When a pinion drives a piston's rack, the teeth try to part and push the rack toward the cylinder wall. This pad slides between them. The cylinder is 50 mm in diameter; the rack's flat seat lies 21.8 mm from its axis, 10.5 mm long in the direction of travel, and the rack's back is rounded at a 24.5 mm radius. Two blind holes in the seat, 7 mm at the mouth, 6.5 mm deep and narrowing by 4 degrees a side, stand 11 mm apart across the travel.

Count on 570 N at most, a stroke of about 17 mm, greased once, at -20 to +80 °C. The yearly number is 20,000.

Between seat and wall there is 3.2 mm. The pad fills 3.1 mm of it, with its outer face curved to a 24.9 mm radius, so it stands 0.4 mm proud of the rack's back and the metal never reaches the bore.

PA6 slides on a greased cylinder and moulds in one shot. The pad is 20 mm across and 10 mm along the travel, so even the full 570 N is only 2.9 MPa.

Two pegs, 3 mm long and 6.7 mm at the root, drop into the holes and carry the sliding drag. No clip or glue is needed, since the cylinder wall keeps the pad from lifting out. The pegs are hollow with walls of about 1.2 mm, so that they do not sink the sliding face as they cool. They taper by 4 degrees, like the holes.

The model, in build123d:

```python
"""Rack pad. z points at the cylinder wall; the flat back lies on z = 0. Its pegs key it, and the bore shuts it in."""

from math import radians, tan
from build123d import *

BORE = 50
RUNNING_PLAY = 0.2
PAD_L = 10
PAD_W = 20
PAD_SEAT = 21.8
PEG_PITCH = 11
PEG_D = 7
PEG_L = 3
PEG_WALL = 1.2
PEG_DRAFT = 4
PEG_PLAY = 0.3
CAST_FILLET = 0.8
UP = (Align.CENTER, Align.CENTER, Align.MIN)
DOWN = (Align.CENTER, Align.CENTER, Align.MAX)


def slope(angle):
    return tan(radians(angle))


def cored(d, depth, draft, blend=CAST_FILLET):
    """A drafted pocket with a rounded floor of diameter d on z = 0, opening upward."""
    with BuildPart() as pocket:
        Cone(d / 2, d / 2 + depth * slope(draft), depth, align=UP)
        fillet(pocket.edges().filter_by(GeomType.CIRCLE).sort_by(Axis.Z)[0], blend)
    return pocket.part


peg = (PEG_D - PEG_PLAY) / 2
hollow = cored(2 * (peg - PEG_WALL - PEG_L * slope(PEG_DRAFT)), PEG_L, PEG_DRAFT)
with BuildPart() as pad:
    with BuildSketch():
        RectangleRounded(PAD_W, PAD_L, 1)
    extrude(amount=BORE / 2 - PAD_SEAT, taper=1)
    with Locations((0, 0, -PAD_SEAT)):
        Cylinder((BORE - RUNNING_PLAY) / 2, 2 * PAD_L, rotation=(90, 0, 0), mode=Mode.INTERSECT)
    with GridLocations(PEG_PITCH, 0, 2, 1):
        Cone(peg - PEG_L * slope(PEG_DRAFT), peg, PEG_L, align=DOWN)
        add(hollow, rotation=(180, 0, 0), mode=Mode.SUBTRACT)

result = pad.part
```
